- Carries heat from a motor drive's transistors into the metal of a robot joint.
- Below: a flat aluminium carrier, 12 mm thick, with two 3.4 mm holes 14 mm apart, open from underneath.
- Above: a circuit board whose underside is 22.9 mm from the carrier. Six transistors, 1 mm high, hang from it over an area of about 16 × 25 mm.
- Between block and transistors: a gap pad of 3 W/mK, 1.5 mm thick, to be squeezed to 1.1 mm.
- Heat: about 4 W lasting.
- The board must lift off without disturbing this part.
- Dry, closed housing. 4,500 a year.

The height follows from the stack: 22.9 less 1 for the transistors and 1.1 for the squeezed pad leaves 20.8 mm. It matters, because a taller block would press on the board and a shorter one would lose contact.

Aluminium 6061 is ample. Through 20.8 mm of height and 403 mm² of area the block has about 0.3 K/W, or 1.2 K at 4 W. The pad adds at least 0.9 K/W, and more because the transistors don't cover all of it, so copper would gain next to nothing.

The plan is 15.875 × 25.4 mm, which is 5/8 × 1 inch bar, so the sides can stay as bought. The ends are milled to height, and tumbling takes off the burrs that could cut the pad.

Two blind M3 threads in the foot, 14 mm apart, take 8 mm of screw from below. The top stays plain, and the board simply lifts off the pad.

CAD program (build123d, mm):

```python
"""Heat block."""

from functools import cache
from math import hypot, radians, tan
from build123d import *

CARRIER_T = 10
CARRIER_PILOT = 2
LOWER_SPACER = 14
SUPPORT_T = 1.9
UPPER_SPACER = 7
BOARD_Z = LOWER_SPACER + SUPPORT_T + UPPER_SPACER
HEAT_BLOCK = (15.875, 25.4)
HEAT_HOLES = 14
TRANSISTOR_H, PAD_T = 1, 1.1  # gap pad, as squeezed from 1.5
HEAT_BLOCK_H, HEAT_SCREW_L = BOARD_Z - TRANSISTOR_H - PAD_T, 20
PITCH = {2: 0.4, 2.5: 0.45, 3: 0.5, 4: 0.7, 5: 0.8, 6: 1}
UP = (Align.CENTER, Align.CENTER, Align.MIN)


def chamfered(corners):
    """An outline of (r, z); a corner given as (r, z, c) is broken by c."""
    points = []
    for before, (r, z, *size), after in zip([corners[-1], *corners], corners, [*corners[1:], corners[0]]):
        for other in (before, after) if size else ():
            share = size[0] / hypot(other[0] - r, other[1] - z)
            points.append((r + (other[0] - r) * share, z + (other[1] - z) * share))
        points += [] if size else [(r, z)]
    return points


def half_section(corners):
    with BuildSketch(Plane.XZ) as section:
        Polygon(*chamfered(corners), align=None)
    return section.sketch


def turned(corners):
    with BuildPart() as part:
        revolve(half_section(corners), Axis.Z)
    return part.part


def tap_depths(m, engaged):
    """Depth of thread and of core hole for a screw that goes in so far."""
    return engaged + 1.5 * PITCH[m], engaged + 3.1 * PITCH[m]


@cache
def tapped_hole(m, engaged):
    """A blind thread below z = 0, with its core hole and drill point."""
    (thread, drilled), core = tap_depths(m, engaged), (m - PITCH[m]) / 2
    return turned([(0, 0), (m / 2, 0), (m / 2, -thread), (core, -thread), (core, -drilled), (0, -drilled - core * tan(radians(20)))])


with BuildPart() as part:
    Box(*HEAT_BLOCK, HEAT_BLOCK_H, align=UP)
    with Locations(Rot(180, 0, 0)), GridLocations(0, HEAT_HOLES, 1, 2):
        add(tapped_hole(3, HEAT_SCREW_L - CARRIER_T - CARRIER_PILOT), mode=Mode.SUBTRACT)

result = part.part
```
